A camera quadcopter stands on four feet, and this is one of them. It goes into a plain hole in the belly: 7.2 mm across and 2.8 mm deep from the belly's outer face to the top of a boss inside. The ground is 10 mm below that outer face.

At rest a foot carries 1.4 N, and in a hard landing 13.5 N. It should take the sting out of paving and gravel and not slide on a smooth table. It is pushed in from below by hand, must not drop out in flight, and should be replaceable without opening the craft. Above the boss there is room for another 4 mm. Temperatures run from 0 to 40 °C. Plan for 40,000 a year.

One soft piece can be both the foot and its own fastening. TPU grips, resists abrasion on gravel and springs back, and it is injection moulded in one shot.

The body tapers from 10 mm at the belly to 8.4 mm, with a rounded sole, and its shoulder bears on the belly so that the weight of a landing doesn't rest on the stem. The 7.2 mm stem fills the hole. Above the boss a barb stands out 0.45 mm all round, with a tapered tip to lead it in.

A solid stem would be hard to squeeze through. A bore of about 4 mm runs down the middle and leaves a wall of about 1.6 mm at the neck, which folds in as the barb passes. The bore ends 2.2 mm above the ground, so the sole stays closed. Just above it the wall has about 50 mm², and 13.5 N makes 0.3 MPa there.

The model, in build123d:

```python
"""Foot. Its barb snaps through a boss in the belly."""

from build123d import *

BELLY_Z = 10
LEG_BORE = 7.2
FOOT_NECK = 2.8
FOOT_STEM = 5.5
FOOT_BARB = 0.45

r, sole = LEG_BORE / 2, 2.2 - BELLY_Z
with BuildPart() as foot:
    with BuildSketch(Plane.XZ):
        Polygon((0, -BELLY_Z), (4.2, -BELLY_Z), (5, 0), (r, 0), (r, FOOT_NECK), (r + FOOT_BARB, FOOT_NECK), (r - 0.4, FOOT_STEM), (2.1, FOOT_STEM), (1.8, sole), (0, sole), align=None)
        fillet(vertices().group_by(Axis.Y)[0].sort_by(Axis.X)[-1], 1.2)
    revolve(axis=Axis.Z)

result = foot.part
```
